On a foundry robot a standing motor is boxed in by a bent wall of 2 mm steel that is open at the top and at the rear. Design what closes both openings for good against spray (IP54). Measure from the wall's front outer face, its near outer face and the seat below. The near side lies at 0 and the far side at 188 mm, and both end 262 behind the front. The front near corner is bevelled by 24 x 24, and the outer corners have 4 mm radii. The wall stands on a welded-on ring whose top is 5 above the seat, and its own top edge is at 336. At the rear, the wall's upper corners are rounded by 2. The motor ends at 280. The box is lifted off whole for service. 200 are needed each year.

Top and rear could be two sheets, but then the edge between them would be one more weld in the spray. One sheet of 2 mm DC01 with a single 90° bend closes both. Its inside radius of 2 mm matches the rounded corners of the wall, so the sheet lies against the wall all the way round.

The top panel is 264 x 188 mm. It rests on the edge at 336 and follows the wall's outline, with the 24 mm bevel and the 4 mm corners, so nothing stands out and the weld runs along a flush edge. The rear panel's inside lies at 262, against the wall's ends. It reaches from 338 down to the ring at 5, where it is welded too.

The motor stays 56 mm below the top. Laser cutting gives the outline without a tool, which suits 200 a year. The sheet is powder coated after welding.

CAD program (FreeCAD, mm):

```python
"""Turret lid. The wall's front outer face lies at x = -110, its near outer face at y = 50, and the seat at z = 0; x runs to the rear."""

import math
import FreeCAD as App
import Part
from FreeCAD import Vector

SHEET = 2
FRAME = 5
PEDESTAL_TOP = 420
TURRET_BOX, TURRET_BOX_TOP = (-110, 150, 50, 238), 758  # front, rear, near, far
TURRET_BOX_BEVEL = 24  # on the front near corner


def polar(radius, angle):
    return radius * math.cos(math.radians(angle)), radius * math.sin(math.radians(angle))


def folded(front, rear, y0, y1, z0, z1, thickness=SHEET):
    """A bent strip from y0 to y1: a flat top at z1 that turns down behind the rear to z0."""
    inner, outer = thickness, 2 * thickness
    axis = z1 - outer

    def at(x, z):
        return Vector(x, y0, z)

    def bend(radius):
        dx, dz = polar(radius, 45)
        return Part.Arc(at(rear + radius, axis), at(rear + dx, axis + dz), at(rear, axis + radius)).toShape()

    edges = [
        Part.makeLine(at(rear + outer, z0), at(rear + outer, axis)),
        bend(outer),
        Part.makeLine(at(rear, z1), at(front, z1)),
        Part.makeLine(at(front, z1), at(front, z1 - thickness)),
        Part.makeLine(at(front, z1 - thickness), at(rear, z1 - thickness)),
        bend(inner),
        Part.makeLine(at(rear + inner, axis), at(rear + inner, z0)),
        Part.makeLine(at(rear + inner, z0), at(rear + outer, z0)),
    ]
    return Part.Face(Part.Wire(edges)).extrude(Vector(0, y1 - y0, 0))


TURRET_PLAN = [(TURRET_BOX[i] + dx, TURRET_BOX[j] + dy) for i, j, dx, dy in ((1, 3, 0, 0), (0, 3, 0, 0), (0, 2, 0, TURRET_BOX_BEVEL), (0, 2, TURRET_BOX_BEVEL, 0), (1, 2, 0, 0))]
TURRET_HEIGHT = TURRET_BOX_TOP - PEDESTAL_TOP
plan = TURRET_PLAN
height = TURRET_HEIGHT

(rear, y1), (_, y0) = plan[0], plan[-1]
lid = folded(min(x for x, _ in plan), rear, y0, y1, FRAME, height)

# the plan, with its front corners rounded, trims the strip
corners = [(rear + 10, y1), *plan[1:-1], (rear + 10, y0)]
points = [Vector(x, y, 0) for x, y in corners]
trim = Part.Face(Part.makePolygon(points + points[:1])).extrude(Vector(0, 0, height + 10))
uprights = [e for e in trim.Edges if e.BoundBox.ZLength > height and e.CenterOfMass.x < rear]
trim = trim.makeFillet(2 * SHEET, uprights)

result = lid.common(trim).removeSplitter()
Part.show(result)
```
